This housing carries the gears of a 10 Nm damper actuator and bolts it to the burner, in splashing water at -20 to +60 °C. From the shaft axis, with the housing's burner side at z=150, the burner itself at z=150.8 on the rims round the M5 holes, and the cover joint at z=98, it takes M5 bolts at (±39.5,-89) and (±39.5,33), M5 thread-forming screws at (±26,0) and (0,-24), a 6 mm pin at (0,-86.5), a 16 mm bush and seal, 4 mm axle stubs at (12.7,-27.2) and (-8.1,-39.2), and 3 mm axles at (-14.2,-57) and (-24.2,-45). The axle at (-24.2,-45) slides 6.5 mm toward the burner to release the gears by hand, until its collar meets its boss at z=135. M4 screws hold the cover at (±40.6,-76.5) and (±27,34), earths at (±20,-101), and a gear plate at z=104 at (-36,-61.5), (-36,5), (21,-86) and (13,27), with 4 mm dowels at (-13,27) and (35.5,-40). The end y=-120.5 takes M20 glands at x=±14.5, z=123.8, and their plate's M4 screws at (x,z)=(0,142.1) and (±27,105.4). A jam puts 730 N on one stub. Yearly need: 20,000.

Many seats must stay in line in one piece that also earths the cables. At 20,000 a year a pressure die casting in A380 gives the bosses and ribs for nothing, and only bores, threads and seats are machined. Walls are 2.5 to 5 mm thick, with 1 degree of draft outside and 1.5 inside. The cable end stays square to the face, so that the gland plate lies flat.

Water decides the holes. The burner bolts pass through ears outside the chamber. The M5 screw holes and the pin hole are blind, each in its own boss. The shaft's 16 mm bore runs straight through, so bush and seal share one cut.

Ribs tie the axle bosses to each other and to the shaft's boss, because the gear forces push them apart. The posts for the gear plate are tied to the nearest wall. A partition at y=-99 keeps the cable pocket apart from the greased gears.

The part in CadQuery (millimetres):

```python
"""Housing."""

import cadquery as cq
from math import acos, cos, hypot, radians, sin, tan

FACE, RIM = 150, 98  # heights of the mounting face and of the rim that meets the cover
END, BACK, TAIL = -120.5, 18.5, 40  # y of the cable end, of the gear chamber's end and of the tail behind the shaft
NARROW, WIDE, TAIL_WIDTH = 32.4, 46.6, 33
CORNER, STEP_SLANT = 6, 8
COLUMN_Y = -76.5
COLUMNS = [(s * x, y) for x, y in ((WIDE - CORNER, COLUMN_Y), (TAIL_WIDTH - CORNER, TAIL - CORNER)) for s in (1, -1)]
WALL, SIDE_WALL, TOP_WALL = 3.2, 4, 3.5
DRAFT, CORE_DRAFT, BOSS_DRAFT = 1, 1.5, 3
CEILING = FACE - TOP_WALL
EAR_Y, EAR, EAR_RADIUS = -99.5, 4.8, (5.5, 4)
PANEL_Y, PANEL_Z, PANEL_DEPTH, PANEL_BLEND = (-76, 14), 105.5, 1.6, 2.5
GATE_PADS, GATE_PAD = (-58, -28, 2), (13, 1.5, 0.3)
FIXING_HOLES = [(x, y) for x in (-39.5, 39.5) for y in (-89, 33)]  # M5 bolts, 79 x 122
INNER_HOLES = [(26, 0), (-26, 0), (0, -24)]  # M5 thread-forming screws
LOCATOR = (0, -86.5)  # 6 mm locating pin
FIXING_D, INNER_D, LOCATOR_D, INNER_DEPTH, LOCATOR_DEPTH = 5.8, 4.6, 6, 10, 7
RIM_HEIGHT, FIXING_RIM, INNER_RIM = 0.8, 11, 10.4
SEAT_D = 16  # takes the shaft seal and the front bush
PARTITION_Y, PARTITION = -99, 2.5  # walls the cable pocket off from the gears
PLATE_Z = 123.8
ENTRIES = [(-14.5, 0), (14.5, 0)]
PLATE_SCREWS = [(0, 18.3), (-27, -18.4), (27, -18.4)]
WINDOW_D = 20.5  # passes a gland's thread
STAGES = [(0.5, 12, 45), (0.6, 12, 40), (0.6, 12, 45), (0.8, 12, 48), (1.0, 12, 48)]
BEARINGS = [330, 310, 200, 210, 295]  # direction in which each pinion lies from its wheel
DECK = 104
DECK_T = 3
BOSS_Z, BUSH_Z = 134.3, 137.8  # ends of the axle bosses and of the bush's boss
AXLE_STUB = 4
FAST_STUB = 3
STUB_LENGTH = 9
DECK_SCREWS = [(-36, -61.5), (-36, 5), (21, -86), (13, 27)]
DOWELS, DOWEL_D, DOWEL_LENGTH = [(-13, 27), (35.5, -40)], 4, 10
RELEASE_D, RELEASE_TRAVEL, RELEASE_Z = 3, 6.5, (68, 139.5)
COLLAR_Z = (127.2, 128.5)
RELEASE_BOSS_Z = COLLAR_Z[1] + RELEASE_TRAVEL
EARTHS = [(20, -101), (-20, -101)]
EARTH_Z = 100.5
DECK_UNDER = DECK - DECK_T
CABLE_END = cq.Location(cq.Plane((0, END, PLATE_Z), (1, 0, 0), (0, -1, 0)))


def slope(angle):
    return tan(radians(angle))


def polar(radius, angle, start=(0, 0)):
    return start[0] + radius * cos(radians(angle)), start[1] + radius * sin(radians(angle))


def train():
    """Places of rotor, gears 1 to 4 and output wheel."""
    places = [(0, 0)]
    for (module, small, large), way in zip(STAGES[::-1], BEARINGS[::-1]):
        places = [polar(module * (small + large) / 2, way, places[0])] + places
    return places


AXES = train()
CABLE_SCREWS = [(x, PLATE_Z + z) for x, z in PLATE_SCREWS]


def mirrored(half):
    """A closed outline from its half on +x."""
    return half + [(-x, y, r) for x, y, r in half[::-1]]


def grown(corners, by):
    """An anticlockwise outline of corners (x, y, radius), moved outward."""
    out = []
    for a, b, c in zip(corners[-1:] + corners[:-1], corners, corners[1:] + corners[:1]):
        a, p, c = cq.Vector(a[0], a[1], 0), cq.Vector(b[0], b[1], 0), cq.Vector(c[0], c[1], 0)
        u, v = (p - a).normalized(), (c - p).normalized()
        place = p + (u + v).cross(cq.Vector(0, 0, 1)) * (by / (1 + u.dot(v)))
        out.append((place.x, place.y, b[2] and max(b[2] + by * (1 if u.cross(v).z > 0 else -1), 0.5)))
    return out


def section(corners, z=0, by=0, plane="XY"):
    """The wire of an outline with rounded corners, at height z."""
    corners, arcs = grown(corners, by), []
    for a, b, c in zip(corners[-1:] + corners[:-1], corners, corners[1:] + corners[:1]):
        p = cq.Vector(b[0], b[1], 0)
        u, v = (cq.Vector(a[0], a[1], 0) - p).normalized(), (cq.Vector(c[0], c[1], 0) - p).normalized()
        half = acos(u.dot(v)) / 2
        arcs.append((p + u * (b[2] / tan(half)), p + (u + v).normalized() * (b[2] / sin(half) - b[2]), p + v * (b[2] / tan(half))))
    path = cq.Workplane(plane).workplane(offset=z).moveTo(arcs[0][0].x, arcs[0][0].y)
    for corner, arc, following in zip(corners, arcs, arcs[1:] + arcs[:1]):
        if corner[2]:
            path = path.threePointArc(arc[1], arc[2])
        path = path.lineTo(following[0].x, following[0].y)
    return path.wire().val()


def tapered(corners, z0, z1, draft, by=0, plane="XY"):
    """Two sections of an outline that narrows from z0 to z1 by its draft."""
    return [section(corners, z0, by, plane), section(corners, z1, by - abs(z1 - z0) * slope(draft), plane)]


def box_outline(x0, x1, y0, y1, radius):
    return [(x0, y0, radius), (x1, y0, radius), (x1, y1, radius), (x0, y1, radius)]


def turned(points):
    """A round piece, from the points (radius, z) of its half section."""
    return cq.Workplane("XZ").polyline(points).close().revolve(360, (0, 0, 0), (0, 1, 0)).val()


def lofted(sections):
    return cq.Solid.makeLoft(sections, True)


def peg(radius, z0, z1, draft):
    """A round boss or core pin that has its radius at z0 and widens toward z1."""
    return turned([(0, z0), (radius, z0), (radius + abs(z1 - z0) * slope(draft), z1), (0, z1)])


def blind_hole(d, depth, core=None, core_depth=None, lead=0.3):
    """A chamfered hole from z = 0 upward, with the drilled hole and its point beyond."""
    core, core_depth = core or d, core_depth or depth
    step = [(d / 2, depth), (core / 2, depth)] if core < d else []
    return turned([(0, 0), (d / 2 + lead, 0), (d / 2, lead), *step, (core / 2, core_depth), (0, core_depth + core / 2 * slope(20))])


RIM_OUTLINE = mirrored([(NARROW, END, 0.8), (NARROW, COLUMN_Y - CORNER * slope(45 - STEP_SLANT / 2) - (WIDE - NARROW) * slope(STEP_SLANT), 6),
                        (WIDE, COLUMN_Y - CORNER * slope(45 - STEP_SLANT / 2), CORNER), (WIDE, BACK, 1.5), (TAIL_WIDTH, BACK + 0.6, 2), (TAIL_WIDTH, TAIL, CORNER)])
EAR_OUTLINE = mirrored([(NARROW, END, 0.8), (NARROW, EAR_Y, 0.8), (WIDE, EAR_Y, EAR_RADIUS[0]), (WIDE, TAIL, EAR_RADIUS[1])])
ROOM_OUTLINE = mirrored([(NARROW - WALL, END + WALL, 3), (NARROW - WALL, COLUMN_Y - 3.5, 5), (WIDE - SIDE_WALL, COLUMN_Y - 2, 3), (WIDE - SIDE_WALL, BACK - WALL, 3),
                         (TAIL_WIDTH - WALL, BACK - WALL, 3), (TAIL_WIDTH - WALL, TAIL - WALL, 3)])
TAP_DEPTH = {"cover": 15, "deck": 11, "cable": 7.6}
FIT_DEPTH = {"stub": STUB_LENGTH + 0.5, "dowel": DOWEL_LENGTH - DECK_T + 0.5, "release": RELEASE_Z[1] + RELEASE_TRAVEL - RELEASE_BOSS_Z + 0.3}


def housing_section(outline, z):
    """The cable end is square to the face, for the cable plate; the other walls lean in."""
    lean = (z - RIM) * slope(DRAFT)
    return section([(x, y - lean * (y == END), r + lean * (y == END)) for x, y, r in outline], z, -lean)


def ear_underside(x):
    return FACE - EAR - (WIDE - abs(x)) * slope(2)


def rib(a, b, z, width=2.5, draft=CORE_DRAFT):
    """A rib from a to b that hangs from the ceiling down to z."""
    plane = cq.Plane((*a, 0), (b[0] - a[0], b[1] - a[1], 0), (0, 0, 1))
    return lofted(tapered(box_outline(0, hypot(b[0] - a[0], b[1] - a[1]), -width / 2, width / 2, 0), z, CEILING + 1, -draft, plane=plane))


def sunken_panel(outline, wall):
    """Its bevelled sides blend into its floor."""
    panel = cq.Workplane(obj=lofted([section(outline, 0.5, 0.5, wall), section(outline, -PANEL_DEPTH, -PANEL_DEPTH, wall)]))
    return panel.faces(cq.selectors.DirectionMinMaxSelector(wall.zDir, False)).edges().fillet(PANEL_BLEND)


def housing_skin():
    ears = cq.Workplane(obj=lofted([housing_section(EAR_OUTLINE, z) for z in (FACE - 2 * EAR, FACE)])).intersect(
        cq.Workplane("XZ")
        .polyline([(-WIDE, ear_underside(WIDE)), (0, ear_underside(0)), (WIDE, ear_underside(WIDE)), (WIDE, FACE + 1), (-WIDE, FACE + 1)])
        .close()
        .extrude(-END + 1, both=True)
    )
    skin = cq.Workplane(obj=lofted([housing_section(RIM_OUTLINE, z) for z in (RIM, FACE)])).union(ears)
    # Sunken side panels, open toward the mounting face
    for side in (1, -1):
        wall = cq.Plane((side * WIDE, 0, RIM), (0, side, 0), (side, 0, slope(DRAFT)))
        panel = box_outline(*sorted(side * y for y in PANEL_Y), PANEL_Z - RIM, FACE - RIM + 9, 3)
        skin = skin.cut(sunken_panel(panel, wall))
    skin = skin.faces(">Z").edges().chamfer(0.4)
    for places, d in ((FIXING_HOLES, FIXING_RIM), (INNER_HOLES, INNER_RIM)):
        raised = turned([(0, 0), (d / 2, 0), (d / 2 - 0.25, RIM_HEIGHT - 0.3), (d / 2 - 0.7, RIM_HEIGHT), (0, RIM_HEIGHT)])
        for x, y in places:
            skin = skin.union(raised.moved(cq.Location((x, y, FACE))))
    # Stubs of the trimmed gate
    length, height, proud = GATE_PAD
    for y in GATE_PADS:
        skin = skin.union(lofted(tapered(box_outline(WIDE - 2, WIDE + proud, y - length / 2, y + length / 2, 0), RIM, RIM + height, 5)))
    return skin


def housing_room():
    """The gear chamber and the cable pocket, with their bosses and ribs"""
    top = CEILING + 1
    ribs = [rib((-NARROW, PARTITION_Y), (NARROW, PARTITION_Y), DECK_UNDER, PARTITION)]
    # The posts of the gear plate are each tied to the nearest wall
    posts = DECK_SCREWS + DOWELS
    ribs += [rib((x, y), (NARROW - 2, y) if y < COLUMN_Y else (x, TAIL - 1) if y > BACK else ((WIDE - 3) * x / abs(x), y), DECK + 1) for x, y in posts]
    ties = [((0, 0), p) for p in (*INNER_HOLES, AXES[4], (0, TAIL - 1))] + list(zip(AXES[1:4], AXES[2:5]))
    ties += [(AXES[4], DOWELS[1]), (AXES[2], (3 - WIDE, AXES[2][1])), (AXES[1], LOCATOR), (LOCATOR, (0, PARTITION_Y))]
    ribs += [rib(a, b, CEILING - 6, draft=BOSS_DRAFT) for a, b in ties]
    # Lands for the cable plate's screws
    for x, z in CABLE_SCREWS:
        across = (-3.5, 3.5) if x == 0 else sorted((x - 3.5 * x / abs(x), NARROW * x / abs(x)))
        ribs.append(lofted(tapered(box_outline(*across, END, END + 11.5, 2), max(z - 4.5, RIM + 3), top, -CORE_DRAFT)))
    bosses = [(COLUMNS, 3.9, RIM, CORE_DRAFT), (posts, 3.7, DECK, CORE_DRAFT), (EARTHS, 3.7, EARTH_Z, CORE_DRAFT),
              ([(0, 0)], 10.5, BUSH_Z, BOSS_DRAFT), (INNER_HOLES, 4.5, BUSH_Z, BOSS_DRAFT), ([LOCATOR], 5.2, FACE - LOCATOR_DEPTH - 4, BOSS_DRAFT),
              (AXES[1:2], 3.6, BOSS_Z, BOSS_DRAFT), (AXES[2:3], 3.6, RELEASE_BOSS_Z, BOSS_DRAFT), (AXES[3:5], 4.4, BOSS_Z, BOSS_DRAFT)]
    pegs = [peg(radius, z, top, draft).moved(cq.Location((*p, 0))) for places, radius, z, draft in bosses for p in places]
    return (
        cq.Workplane(obj=lofted(tapered(ROOM_OUTLINE, RIM, CEILING, CORE_DRAFT)))
        .cut(cq.Workplane().newObject(ribs))
        .cut(cq.Workplane().newObject(pegs))
        .faces(">Z").edges().fillet(0.6)
    )


def housing_shell():
    shell = housing_skin().cut(housing_room())
    for x, z in ENTRIES:
        shell = shell.cut(peg(WINDOW_D / 2, -WALL - 3, 1, BOSS_DRAFT).moved(CABLE_END * cq.Location((x, z, 0))))
    return shell


FACE_HOLES = [(FIXING_HOLES, FACE + RIM_HEIGHT, FIXING_D, EAR + 2, 0.3), (INNER_HOLES, FACE + RIM_HEIGHT, INNER_D, INNER_DEPTH, 0.7), ([LOCATOR], FACE, LOCATOR_D, LOCATOR_DEPTH, 0.6)]
TAPPED_HOLES = [(COLUMNS, RIM, TAP_DEPTH["cover"]), (DECK_SCREWS, DECK, TAP_DEPTH["deck"]), (EARTHS, EARTH_Z, TAP_DEPTH["deck"])]
REAMED_HOLES = [(AXES[3:5], BOSS_Z, AXLE_STUB, FIT_DEPTH["stub"]), (AXES[1:2], BOSS_Z, FAST_STUB, FIT_DEPTH["stub"]),
                (AXES[2:3], RELEASE_BOSS_Z, RELEASE_D, FIT_DEPTH["release"]), (DOWELS, DECK, DOWEL_D, FIT_DEPTH["dowel"])]
TAP_DRILL, TAP_RUNOUT, CABLE_RUNOUT, REAM_STOCK, REAM_RUNOUT, SEAT_LEAD = 3.3, 2, 1.2, 0.2, 0.8, 0.4

seat = SEAT_D / 2
holes = [turned([(0, BUSH_Z), (seat + SEAT_LEAD, BUSH_Z), (seat, BUSH_Z + SEAT_LEAD), (seat, FACE - SEAT_LEAD), (seat + SEAT_LEAD, FACE), (0, FACE)])]
holes += [blind_hole(d, depth, lead=lead).moved(cq.Location((*p, z), (1, 0, 0), 180)) for places, z, d, depth, lead in FACE_HOLES for p in places]
holes += [blind_hole(4, depth, TAP_DRILL, depth + TAP_RUNOUT).moved(cq.Location((*p, z))) for places, z, depth in TAPPED_HOLES for p in places]
holes += [blind_hole(d, depth, d - REAM_STOCK, depth + REAM_RUNOUT).moved(cq.Location((*p, z))) for places, z, d, depth in REAMED_HOLES for p in places]
holes += [blind_hole(4, TAP_DEPTH["cable"], TAP_DRILL, TAP_DEPTH["cable"] + CABLE_RUNOUT).moved(cq.Location((x, END, z), (1, 0, 0), -90)) for x, z in CABLE_SCREWS]

result = housing_shell().cut(cq.Workplane().newObject(holes))
```
